Two sleeved lead joints lie in the slots of an alternator stator, close inside a spinning rotor. This part keeps them there and stops a tug on the leads. Datum: stator axis and mid-height, slots at ±15°.

- Sleeves: 6 mm diameter, soft, centred at 51.2 mm radius, from z = -3.5 to 12.5. A fixed rim backs them at about 48.5 mm.
- Fitted from below, after winding.
- The steel ring's underside is at z = -6.5, with a 35.25 mm bore radius. At 40 mm radius it has 3.5 mm holes at ±15° and a 4 mm hole at 0°, for a pressed-in pin whose 7 mm head holds this part up.
- Coils leave 6 mm of slot width at the narrowest and reach z = ±14. Wires cross the slots down to z = -7.5, all within 52.4 mm radius.
- Stay inside 67.2 mm radius.
- Oil, up to 150 °C; 20,000 a year.

Coming from below, one piece can serve both slots: a fork with a bridge under the ring. It is moulded in glass-filled PPS for the hot oil. Fingers, saddles and pegs all point along the mould's pull, so no slides are needed.

The bridge is 3 mm thick. Pegs of 3.3 mm enter the two outer holes, and a 4.4 mm hole clears a pin pressed into the steel between them.

The arms are 5.2 mm wide, at least 0.4 mm clear of the coils on each side. Their tops lie at z = -8, under the crossing wires. Each finger rises to z = 10.2, and its outer face at 63.6 mm radius stays 3.6 mm inside the limit.

A 2 mm web carries a saddle of the sleeve's own radius, set 0.55 mm inward. With the rim behind it, it squeezes the 6 mm sleeve to about 5.2 mm. A flare at the saddle's top lets it slide on without cutting the braid.

The part in CadQuery (millimetres):

```python
"""Lead clip. A fork that is pushed up into the two lead slots after winding and splicing. Its bridge is pegged and pinned under the ring."""

import math

import cadquery as cq

SIDES = (-1, 1)
POLES = 12
POLE_PITCH = 360 / POLES
SLOT_ANGLES = [side * POLE_PITCH / 2 for side in SIDES]  # the slots that carry the leads
SHEET, SHEETS = 0.5, 26
STACK = SHEET * SHEETS
HOLE_CIRCLE_R = 40
DRAFT = 0.6
SLOPE = math.tan(math.radians(DRAFT))
LEAD_R = 51.2
SLEEVE_D = 6
POST_R, POST_W, POST_T, POST_CORNER, POST_TOP = 61.4, 5.2, 4.4, 1, 10.2
DIMPLE_D, DIMPLE_H = 2.8, 0.3
ARM_TOP, ARM_T, HEEL_R = -8, 3.6, 3  # HEEL_R rounds the arm's lower edge at both ends
BRIDGE_W, BRIDGE_T, PEG_D, PEG_L, PIN_HOLE = 8, 3, 3.3, 3, 4.4
WEB_T, WEB_TOP, SADDLE_W, PINCH, LEAD_IN = 2, 8, 4.4, 0.55, 0.7


def drafted(start, length, width, height):
    """A block along x on the arm's top plane, drawn up or down with draft."""
    return (
        cq.Workplane("XY", origin=(start + length / 2, 0, ARM_TOP))
        .rect(length, width)
        .extrude(height, taper=DRAFT)
    )


def lead_cone(bottom, top, bottom_r, top_r):
    """A round cutter on the axis of the pinched lead."""
    return (
        cq.Workplane("XZ", origin=(LEAD_R - PINCH, 0, 0))
        .polyline([(0, bottom), (-bottom_r, bottom), (-top_r, top), (0, top)])
        .close()
        .revolve(360, (0, 0, 0), (0, 1, 0))
    )


def lead_post():
    """An arm under a slot, a finger that rises in it, and a web whose saddle pinches the sleeved lead against the insulator's rim."""
    arm = drafted(HOLE_CIRCLE_R, POST_R + POST_T / 2 - HOLE_CIRCLE_R, POST_W, -ARM_T)
    arm = arm.faces("<Z").edges("|Y").fillet(HEEL_R)
    arm = (
        arm.edges("not >Z")
        .filter(lambda edge: abs(edge.Center().y) > POST_CORNER)
        .fillet(POST_CORNER)
    )
    finger = (
        drafted(POST_R - POST_T / 2, POST_T, POST_W, POST_TOP - ARM_TOP)
        .edges("not (|X or |Y)")
        .fillet(POST_CORNER)
        .faces(">Z")
        .workplane()
        .hole(DIMPLE_D, DIMPLE_H)
    )
    web_h = WEB_TOP - ARM_TOP
    sleeve_r = SLEEVE_D / 2
    web = (
        drafted(LEAD_R - PINCH, POST_R - LEAD_R, WEB_T, web_h)
        .union(drafted(LEAD_R + sleeve_r - 2 * PINCH, WEB_T + PINCH, SADDLE_W, web_h))
        .cut(lead_cone(ARM_TOP, WEB_TOP, sleeve_r, sleeve_r + web_h * SLOPE))
        .cut(lead_cone(WEB_TOP - 2 * LEAD_IN, WEB_TOP, sleeve_r, sleeve_r + LEAD_IN))
    )
    return arm.union(finger).union(web)


bridge_top, bridge_bottom = -STACK / 2, -STACK / 2 - BRIDGE_T
half_w = BRIDGE_W / 2
top_w = half_w - (bridge_top - ARM_TOP) * SLOPE
bottom_w = half_w - (ARM_TOP - bridge_bottom) * SLOPE
section = cq.Workplane("XZ", origin=(HOLE_CIRCLE_R, 0, 0))
middle = (
    section.polyline(
        [
            (-top_w, bridge_top),
            (top_w, bridge_top),
            (half_w, ARM_TOP),
            (bottom_w, bridge_bottom),
            (-bottom_w, bridge_bottom),
            (-half_w, ARM_TOP),
        ]
    )
    .close()
    .revolve(POLE_PITCH, (-HOLE_CIRCLE_R, 0, 0), (-HOLE_CIRCLE_R, 1, 0))
    .rotate((0, 0, 0), (0, 0, 1), SLOT_ANGLES[0])
)
end = (
    cq.Workplane("XZ", origin=(HOLE_CIRCLE_R, 0, 0))
    .polyline(
        [
            (0, bridge_top),
            (top_w, bridge_top),
            (half_w, ARM_TOP),
            (bottom_w, bridge_bottom),
            (0, bridge_bottom),
        ]
    )
    .close()
    .revolve(180, (0, 0, 0), (0, 1, 0))
    .rotate((0, 0, 0), (0, 0, 1), SLOT_ANGLES[1])
)
bridge = middle.union(end).union(end.mirror("XZ"))

peg = cq.Workplane(
    obj=cq.Solid.makeCone(
        PEG_D / 2,
        PEG_D / 2 - PEG_L * SLOPE,
        PEG_L,
        pnt=cq.Vector(HOLE_CIRCLE_R, 0, -STACK / 2),
    )
)
prong = [lead_post(), peg]

clip = bridge
for angle in SLOT_ANGLES:
    for piece in prong:
        clip = clip.union(piece.rotate((0, 0, 0), (0, 0, 1), angle))
clip = clip.cut(
    cq.Workplane("XY", origin=(HOLE_CIRCLE_R, 0, 0))
    .circle(PIN_HOLE / 2)
    .extrude(STACK, both=True)
)

result = clip
```
